Two upright supports hold the foot drive of a pedal trainer between them. One design must serve both sides. Positions are (x toward the user, z up) from the crank axis, in mm.

1. It stands on a flat steel floor at z = -174.5, to which it is welded.
2. The gear unit bears on its inner face with M6 screws at (±32, 0). The unit arrives with its axle fitted, 17 across. A crank disc's hub, 21.5 across, is later pushed onto the axle from outside and turns within the support. The unit's motor lies away from the user, centred at z = -46, on a flange of the unit that starts at x = -38; the motor is 58 across and the flange 82, wider than the 54 between the supports.
3. A power supply takes M3 screws at x = 12.5 and 129.5, z = -155.5 and -78.5. A driver must reach its terminals at x = 142 from the side.
4. A circuit board takes M3 screws at x = 11 and 101, z = -145 and -89.
5. An M4 earth screw sits at (-17, -153).
6. 400 N on a pedal, 144 mm from the drive's middle, presses one support down with 1,200 N.
7. Dry interior; 8,000 a year.

Everything that this support holds lies against a flat face, so it is a flat plate: 3 mm S235, laser cut. Holes for both sides go into one outline, so left and right are the same piece.

The axle is already in the gear unit, so a closed hole could not take it. A 24 mm slot, open through the top edge, lets the axle pass and leaves 1.25 mm round the disc's hub. It slants away from the user, so that the unit's flange clears the plate's top corner on the way in, and leaves 9 mm of steel beside the nearer M6 hole.

The foot runs from x = -30, 8 mm clear of the unit's flange, to 135 and stops short of the supply's terminals. The top narrows to 88 mm round the gear unit's screws. A 72 x 62 mm window lies behind the board. The load goes down mainly beside it, through a strip 50 mm wide less a 3 mm hole: 1,200 N / 141 mm² = 9 MPa.

The board's holes are tapped M3; the supply has its own threads, so its holes are clear.

CAD program (CadQuery, mm):

```python
"""Foot cheek, the upright support. X points toward the user, Y up from the room's floor, with the crank axis at (0, 225); Z runs through the plate."""

import math
import cadquery as cq

FOOT_AXIS_Z = 225
BASE_H = 35
BASE_Z = 30
BASE_TOP = BASE_Z + BASE_H / 2
M6_CLEAR = 6.6
CHANNEL_T = 3
CHANNEL_X = (-143, 135)
CHANNEL_TOP = BASE_TOP + CHANNEL_T
BRACKET_T = 3
CHEEK_HALF = 42
AXLE_SLOT = 24
FOOT_CHEEK = [(-30, CHANNEL_TOP), (CHANNEL_X[1], CHANNEL_TOP), (CHANNEL_X[1], 154), (44, 178), (44, 238), (-44, 238), (-44, 214), (-30, 204)]
FOOT_SLOT_TURN, FOOT_WINDOW = 130, (72, 62)
EARTH_AT, M4_CLEAR = (-17, 72), 4.5
MOUNT_R = 32
DRIVER_AT = (56, 108)
DRIVER_HOLES = (90, 56)
SUPPLY_AT = (71, 108)
SUPPLY_HOLES = (117, 77)


def corners(centre, size):
    return [(centre[0] + i * size[0] / 2, centre[1] + j * size[1] / 2) for i in (-1, 1) for j in (-1, 1)]


FOOT_CHEEK_TAPS = corners(DRIVER_AT, DRIVER_HOLES)


def foot_cheek():
    slot = (
        cq.Workplane("XY", origin=(0, FOOT_AXIS_Z, 0))
        .transformed(rotate=(0, 0, FOOT_SLOT_TURN))
        .center(CHEEK_HALF, 0)
        .slot2D(2 * CHEEK_HALF + AXLE_SLOT, AXLE_SLOT)
        .extrude(BRACKET_T)
    )
    window = (
        cq.Workplane("XY", origin=(*DRIVER_AT, 0))
        .rect(*FOOT_WINDOW)
        .extrude(BRACKET_T)
        .edges("|Z")
        .fillet(10)
    )
    return (
        cq.Workplane("XY")
        .polyline(FOOT_CHEEK)
        .close()
        .extrude(BRACKET_T)
        .cut(slot)
        .edges("|Z")
        .filter(lambda e: e.Center().y > CHANNEL_TOP + 1 and math.dist((e.Center().x, e.Center().y), (0, FOOT_AXIS_Z)) > AXLE_SLOT / 2 + 1)
        .fillet(3)
        .cut(window)
    )


cheek = (
    foot_cheek()
    .faces(">Z")
    .workplane(origin=(0, 0, BRACKET_T))
    .pushPoints([(-MOUNT_R, FOOT_AXIS_Z), (MOUNT_R, FOOT_AXIS_Z)])
    .hole(M6_CLEAR)
    .pushPoints(corners(SUPPLY_AT, SUPPLY_HOLES))
    .hole(2 * 1.7)
    .pushPoints([EARTH_AT])
    .hole(M4_CLEAR)
    .pushPoints(FOOT_CHEEK_TAPS)
    .hole(2 * 1.5)  # M3
)

result = cheek
```
